The upper deck of a 2.5 inch quadcopter ties eight posts together and carries the battery, 60 x 30 x 20 mm and 68 g, which rests 2 mm above it. From the centre of the flight boards (x sideways, y rearwards, mm) the posts take M2 screws at (±17.5, -50.5), (±14.5, ±22.5) and (±9.7, 62.7). The four middle screws are countersunk and sit in cup washers of 6.3 mm diameter and 1.4 mm height, which must stay clear of the battery. A 20 mm strap goes round plate and battery at y = 0 and must not creep fore or aft. The camera, 14.4 mm wide, tilts up through the plate's level ahead of y = -47, and an antenna mast stands 3.5 mm behind the rearmost posts' centres. Landing on its back presses the battery down with 24 N. Build rate: 200 a year.

Because the camera rises through it, the front of the plate is a fork: two prongs run to the nose posts and the gap ends at y = -37. At the back, lugs of 3.2 mm radius stop short of the mast.

The strap lies in a straight waist 33 mm wide and 28 mm long. The lugs beside it stand 2.3 mm further out on each side and stop the strap if it creeps about 4 mm.

Plate thickness is 2 mm, milled from 7075-T6. The battery load between the middle posts gives 24 x 45 / 4 = 270 N mm. Over 25 mm of width beside a window that is only 16 MPa, which leaves room for eight windows to save mass. The same thickness allows seats 6.5 mm wide and 1 mm deep for the cup washers, with 1 mm of metal under them. The washers then stand 0.4 mm proud, 1.6 mm below the battery.

CAD program (build123d, mm):

```python
"""Top plate."""

from math import acos, atan2, cos, hypot, radians, sin
from build123d import *

NOSE_POST, FRONT_POST, REAR_POST, TAIL_POST = (17.5, -50.5), (14.5, -22.5), (14.5, 22.5), (9.7, 62.7)
SIDES = (-1, 1)
PLATE_T = 2
M2_CLEAR = 2.2
LUG_R, NOSE_LUG_R, TAIL_LUG_R = 4.3, 3.5, 3.2
STRAP_WAIST = 16.5
FORK = [(5.6, -41.3, -4), (*NOSE_POST, NOSE_LUG_R), (25.3, -32, -10), (*FRONT_POST, LUG_R)]
TOP_OUTLINE = [*FORK, (STRAP_WAIST + 5, -14, -5), (STRAP_WAIST + 5, 14, -5), (*REAR_POST, LUG_R), (27, 38.5, -15), (*TAIL_POST, TAIL_LUG_R), (2.5, 62, -3.5)]
NOSE_WINDOW = [(3.4, -28.6, 2.2), (6, -28, 3), (6.8, -24.8, 2.2), (3.4, -24.8, 2.2)]
TAIL_WINDOW = [(1, 48, 2.4), (1.8, 52, 2.4)]
TAIL_SLOT = [(7.2, 36, 1.7), (7.9, 44.5, 1.7)]
PAD_WINDOWS = [[(0, -13, 2), (0, -7.5, 4)], [(0, 10, 4), (0, 16, 2.5)], [(0, 32.5, 4), (0, 36, 2.2)]]
WASHER_SINK = 1
WASHER_SEAT_D = 6.5


def pair(x, y):
    return [(side * x, y) for side in SIDES]


def flipped(circles):
    return [(-x, y, r) for x, y, r in reversed(circles)]


def both_sides(half):
    """The left half of an outline, completed across x = 0."""
    return [*half, *(c for c in flipped(half) if c[0])]


def belt(circles):
    """The face inside a belt of tangents and arcs that runs round the circles."""
    ahead = [*circles[1:], circles[0]]
    leave = [atan2(b[1] - a[1], b[0] - a[0]) - acos((a[2] - b[2]) / hypot(b[0] - a[0], b[1] - a[1])) for a, b in zip(circles, ahead)]
    on = lambda c, angle: Vector(c[0] + c[2] * cos(angle), c[1] + c[2] * sin(angle))
    edges = []
    for k, (here, there) in enumerate(zip(circles, ahead)):
        meet = leave[k - 1]
        wrap = (leave[k] - meet) % radians(360) - radians(360) * (here[2] < 0)
        edges.append(Edge.make_three_point_arc(on(here, meet), on(here, meet + wrap / 2), on(here, leave[k])))
        edges.append(Edge.make_line(on(here, leave[k]), on(there, leave[k])))
    return Face(Wire(edges))


POST_HOLES = [*pair(*FRONT_POST), *pair(*REAR_POST)]

with BuildPart() as plate:
    with BuildSketch():
        add(belt(both_sides(TOP_OUTLINE)))
        for window in (NOSE_WINDOW, flipped(NOSE_WINDOW), TAIL_SLOT, flipped(TAIL_SLOT), both_sides(TAIL_WINDOW), *PAD_WINDOWS):
            add(belt(window), mode=Mode.SUBTRACT)
    extrude(amount=PLATE_T)
    with Locations(Plane.XY.offset(PLATE_T)):
        with Locations(*pair(*NOSE_POST), *pair(*TAIL_POST)):
            Hole(M2_CLEAR / 2)
        with Locations(*POST_HOLES):
            CounterBoreHole(M2_CLEAR / 2, WASHER_SEAT_D / 2, WASHER_SINK)

result = plate.part
```
